Needed: the planet gear for the fast stage of a low-backlash reducer, three per unit and 6,000 a year. It meshes with a sun of 12 teeth, profile shift +0.3, and with an internal ring of 96 teeth, shift −0.3. Both are module 0.6 with a 20° pressure angle. The planet's centre lies 16.2 mm from the common axis, and the three are spaced at 120°, so neighbouring centres are 28.06 mm apart.

It turns on a 6 x 9 x 8 needle cage, whose needles run directly in it. Two thrust washers stand 8.2 mm apart and bound it axially.

The tangential force is 176 N at each mesh, and it reverses. Speed on its axle reaches 1,143 rpm, in grease. Teeth may be thinned by no more than 0.004 mm for play.

The ring and sun settle the tooth count: (96 − 12) / 2 = 42. A shift of −0.3 balances the sun's +0.3, so the centre distance stays at 16.2 mm. The tip diameter is then 26.04 mm, which leaves 2 mm between neighbours.

The gear is 8 mm wide, like its needle cage, with 0.2 mm of end play between the washers. Tooth-root stress is about 176 / (8 x 0.6) x 2.5 = 92 MPa, a light load even though each tooth bends both ways.

The 9 mm bore is a raceway, so teeth and bore both need a hard surface. That calls for 16MnCr5, turned, hobbed and case-hardened. Hardening moves the flanks by more than the 0.004 mm allowed, so they are honed afterwards and the bore is ground. Between bore and tooth root 7 mm of steel remains, and the blank stays a plain ring with chamfered edges.

CAD program (CadQuery, mm):

```python
"""First planet."""

import math
import cadquery as cq

LEAD_IN = 0.3
MODULE, PRESSURE_ANGLE, SHIFT = 0.6, 20, 0.3
THINNING = 0.004  # off each finished tooth; with the needles' play, 2.8 arcmin of backlash at the reducer's output
RING_TEETH = 96
FIRST_SUN_TEETH = 12
FIRST_PLANET_TEETH = (RING_TEETH - FIRST_SUN_TEETH) // 2
FIRST_PLANET_D = MODULE * (FIRST_PLANET_TEETH + 2 - 2 * SHIFT)
FIRST_CAGE = (6, 9, 8)


def polar(radius, angle):
    return (radius * math.cos(math.radians(angle)), radius * math.sin(math.radians(angle)))


def flank(teeth, shift, thinning, radius):
    """Half the angle that an involute tooth takes up at that radius."""
    alpha = math.radians(PRESSURE_ANGLE)
    roll = math.acos(min(MODULE * teeth / 2 * math.cos(alpha) / radius, 1))
    return math.degrees((math.pi / 2 + 2 * shift * math.tan(alpha) - thinning / MODULE) / teeth + math.tan(alpha) - alpha - math.tan(roll) + roll)


def tooth_gap(teeth, shift):
    """The gap that follows the tooth on +x of a spur gear; each flank is two arcs through its involute."""
    root = MODULE * (teeth / 2 - 1.25 + shift)
    start = max(root, MODULE * teeth / 2 * math.cos(math.radians(PRESSURE_ANGLE)))
    over = MODULE * (teeth / 2 + 1.05 + shift)
    radii = [start + (over - start) * share for share in (0, 0.1, 1 / 3, 2 / 3, 1)]
    near = [polar(r, flank(teeth, shift, THINNING, r)) for r in radii]
    far = [polar(r, 360 / teeth - flank(teeth, shift, THINNING, r)) for r in radii]
    foot = flank(teeth, shift, THINNING, start)
    floor = [polar(root, 360 / teeth - foot), polar(root, foot)] if root < start else []
    gap = (
        cq.Workplane("XY")
        .moveTo(*near[0])
        .threePointArc(near[1], near[2])
        .threePointArc(near[3], near[4])
        .threePointArc(polar(over, 180 / teeth), far[4])
        .threePointArc(far[3], far[2])
        .threePointArc(far[1], far[0])
    )
    for point in floor:
        gap = gap.lineTo(*point)
    return gap.close()


def gaps(teeth, shift, depth):
    """All the tooth gaps of a spur gear, cut down from z = 0 to that depth."""
    gap = tooth_gap(teeth, shift).extrude(-depth).val()
    return cq.Workplane("XY").polarArray(0, 0, 360, teeth).eachpoint(lambda loc: gap.moved(loc))


def planet_blank(tip, cage):
    return (
        cq.Workplane("XY")
        .circle(tip / 2)
        .circle(cage[1] / 2)
        .extrude(-cage[2])
        .edges("%CIRCLE")
        .chamfer(LEAD_IN)
    )


planet = planet_blank(FIRST_PLANET_D, FIRST_CAGE).cut(gaps(FIRST_PLANET_TEETH, -SHIFT, FIRST_CAGE[2]))

result = planet
```
